Design the outer half of a toy robot's right shin, which closes against an inner half at the leg's middle plane and joins an ankle to a knee 50 mm above it. The foot's tower (14 mm wide) and the thigh's tongue (18 mm wide) both straddle the middle plane with 8.55 mm bores and swing 87° and 58.5°; standing, a 98 N mm spring presses the shin on the tower's front face, 7.1 mm ahead of the ankle axis and 16.4 mm below it. A 3 mm thick link moves inside the shin, centred 11.1 mm outboard of the middle plane, a stalled fold puts about 110 N on the knee, and 60,000 are made a year. The thigh's knee guard swings through the shin's front, reaching 31.2 mm from the knee axis and narrowing from 17.3 mm to 6.8 mm at its tip, and a 17 mm cap covers the knee's screw.

Two bores need journals, and two half shells need screws, so each screw's boss does both jobs. The bosses are 8.2 mm across at the seam and grow by 0.6° of draft, which leaves them free in the 8.55 mm bores. They meet the inner half end to end, so tightening a screw doesn't pinch the joint. Even if the thigh's tongue bears only on two walls 2 mm thick, 110 N presses with 110 / (4 × 8.4) = 3.3 MPa, which ABS carries.

The shell is injection moulded ABS with 2 mm walls, which thin to about 1.3 mm along the front edge of the sloped flank. The neck under the knee is 3.4 mm thick at front and back, because the knee's load bends it there.

A small lip inside the front wall rests on the tower and sets the upright position. A rib from the side wall ends 0.3 mm from the link's face and keeps the link in its plane. Everything draws sideways, so the mould needs no side core.

The model, in CadQuery:

```python
"""Right shin outer, toward -x from the leg's middle plane at x = 0. Up is +z and ahead is -y; the ankle axis lies at y = -5, z = 60."""

import math
import cadquery as cq

WALL = 2
DRAFT = 1  # degrees, on walls
PIN_DRAFT = 0.6
GAP = 0.3  # between mouldings that pass each other
CLEAR_D, WELL_D = 2.8, 5.4  # a tapping screw's clearance hole and well
BOSS_D, WELL_BOSS_D, SCREW_SEAT = 5.2, 8.2, 3
ANKLE = (-5, 60)
KNEE = (-5, 110)
LINK_T = 3
ANKLE_STOP_Z = 73.1  # the shin's back wall ends here, and meets the tower just past the fold
ANKLE_LIP = (-12.08, 43.6)  # standing stop: (y, z) of the shin's lip on the tower
SHIN_LINK_X = 11.1  # outboard of the leg's middle
TOWER_HALF = 7
SHIN = [(-15.8, 43, 2), (-17.2, 76, 40), (-14.5, 98, 9), (7, 98, 5), (15, 88, 8), (15, 44.5, 14)]
SHIN_SIDE = [(-9, 46, 1), (-10, 75, 40), (-8, 91.5, 5), (6, 91.5, 3), (12, 85, 6), (12, 47, 11)]
SHIN_NECK, SHIN_FRONT_HALF, SHIN_HALF = [(-13, 88), (-12.4, 107), (2.4, 107), (4.5, 88)], 17.8, 21
KNUCKLE_D, KNUCKLE_HALF, KNEE_CAP_D, KNEE_CAP_X = 24, 20, 17, 17.4
SHIN_NECK_WALL = 3.4  # front and back, where the knee's stop bends it
KNEE_NOTCH = [(17, 9.3), (21.5, 8), (27.5, 4.2), (31.8, 3.9)]  # (radius, half width) that the knee guard sweeps


def lean(depth, degrees=DRAFT):
    """How far a drafted wall leans over that depth."""
    return abs(depth) * math.tan(math.radians(degrees))


def oblong(a0, a1, b0, b1):
    return [(a0, b0), (a1, b0), (a1, b1), (a0, b1)]


def corners(outline, inset):
    """Each corner of an outline of (a, b[, radius]) that is moved in by inset: its arc's start, middle and end."""
    points = [cq.Vector(p[0], p[1]) for p in outline]
    hand = math.copysign(1, sum(a.cross(b).z for a, b in zip(points, points[1:] + points[:1])))
    out = []
    for k, p in enumerate(points):
        u = (p - points[k - 1]).normalized()
        v = (points[(k + 1) % len(points)] - p).normalized()
        mitre = cq.Vector(-(u + v).y, (u + v).x) * (1 / (1 + u.dot(v)))
        p, turn = p + mitre * (hand * inset), math.copysign(1, u.cross(v).z)
        if len(outline[k]) < 3:
            out.append((p, None, p))
            continue
        r = max(outline[k][2] - inset * hand * turn, 0.2)
        reach = r * abs(u.cross(v).z) / (1 + u.dot(v))
        centre = p + mitre * (turn * r)
        out.append((p - u * reach, centre + (p - centre).normalized() * r, p + v * reach))
    return out


def draw(plane, outline, inset=0.0):
    """The outline as a closed wire on a workplane."""
    arcs = corners(outline, inset)
    sketch = plane.moveTo(arcs[0][0].x, arcs[0][0].y)
    for k, (start, middle, end) in enumerate(arcs):
        if k:
            sketch = sketch.lineTo(start.x, start.y)
        if middle is not None:
            sketch = sketch.threePointArc(middle, end)
    return sketch.close()


def ring(outline, x, inset=0.0):
    """The outline of (y, z[, radius]) as a wire across the x axis."""
    return draw(cq.Workplane("YZ", origin=(x, 0, 0)), outline, inset).val()


def loft(*rings):
    return cq.Workplane(obj=cq.Solid.makeLoft(list(rings), True))


def slab(outline, root, tip, inset=0.0, draft=DRAFT):
    """A drafted extrusion along x that narrows from root to tip."""
    return loft(ring(outline, root, inset), ring(outline, tip, inset + lean(tip - root, draft)))


def turned(at, profile):
    """A solid of revolution about x from a profile of (radius, x[, corner radius])."""
    points = [(p[1], p[0], *p[2:]) for p in profile]
    return draw(cq.Workplane("XY", origin=(0, *at)), points).revolve(360, (0, 0), (1, 0))


def post(at, d, root, tip, draft=PIN_DRAFT):
    """A boss or core pin that is d across at its tip and grows toward its root."""
    return turned(at, [(0, root), (d / 2 + lean(tip - root, draft), root), (d / 2, tip), (0, tip)])


def rod(at, d, h0, h1):
    return post(at, d, h0, h1, 0)


def shin_body(inset=0.0):
    x = SHIN_FRONT_HALF - 0.25 * inset
    front = slab(SHIN, 0, x, inset)
    side = loft(ring(SHIN, x, inset + lean(x)), ring(SHIN_SIDE, SHIN_HALF - inset, 0.4 * inset))
    neck = slab(SHIN_NECK, 0, KNEE_CAP_X - 0.6 - inset, SHIN_NECK_WALL * bool(inset))
    r, x = KNUCKLE_D / 2 - inset, KNUCKLE_HALF - inset - 2.6 * bool(inset)
    knuckle = turned(KNEE, [(0, 0), (r + lean(x), 0), (r, 14 - inset, 7 - inset),
                            (r - 0.3 * (x - 14 + inset), x, 1.2), (0, x)])
    return front.union(side).union(neck).union(knuckle)


def make_left_shin_outer():
    tower = [(-13, 35), (-13, 60), (3, 75.5), (12, ANKLE_STOP_Z), (25, ANKLE_STOP_Z), (25, 35)]
    lip = oblong(ANKLE_LIP[0] - 2, ANKLE_LIP[0], ANKLE_LIP[1], ANKLE_LIP[1] + 1.5)
    shin = (
        shin_body()
        .cut(shin_body(WALL))
        .cut(turned(KNEE, [(0, 0), (KNEE_NOTCH[-1][0] + 0.2, 0), *KNEE_NOTCH[::-1], (0, KNEE_NOTCH[0][1])]))
        .cut(slab(tower, 0, TOWER_HALF + GAP))
        .cut(post(KNEE, KNEE_CAP_D + 0.3, 25, KNEE_CAP_X))
        .union(slab(lip, TOWER_HALF + 1, 0, -lean(1, PIN_DRAFT), PIN_DRAFT))
    )
    for at, wall in ((ANKLE, SHIN_HALF), (KNEE, KNEE_CAP_X)):  # the screws' bosses are the journals
        shin = (
            shin.union(post(at, WELL_BOSS_D, wall - 1, 0))
            .cut(post(at, WELL_D, wall + 3, SCREW_SEAT))
            .cut(rod(at, CLEAR_D, 0, SCREW_SEAT))
            .cut(rod(at, BOSS_D + 0.2, 0, 1))  # the other half's boss enters here
        )
    # way and guide of the shin link
    link_side = SHIN_LINK_X + LINK_T / 2 + GAP
    return (
        shin.cut(slab(oblong(3.5, 20, 81.5, 106), 0, link_side))
        .union(slab(oblong(2, 11.5, 78, 79.6), SHIN_HALF - 1, link_side))
    )


def make_right_shin_outer():
    return make_left_shin_outer().mirror("YZ")


result = make_right_shin_outer()
```
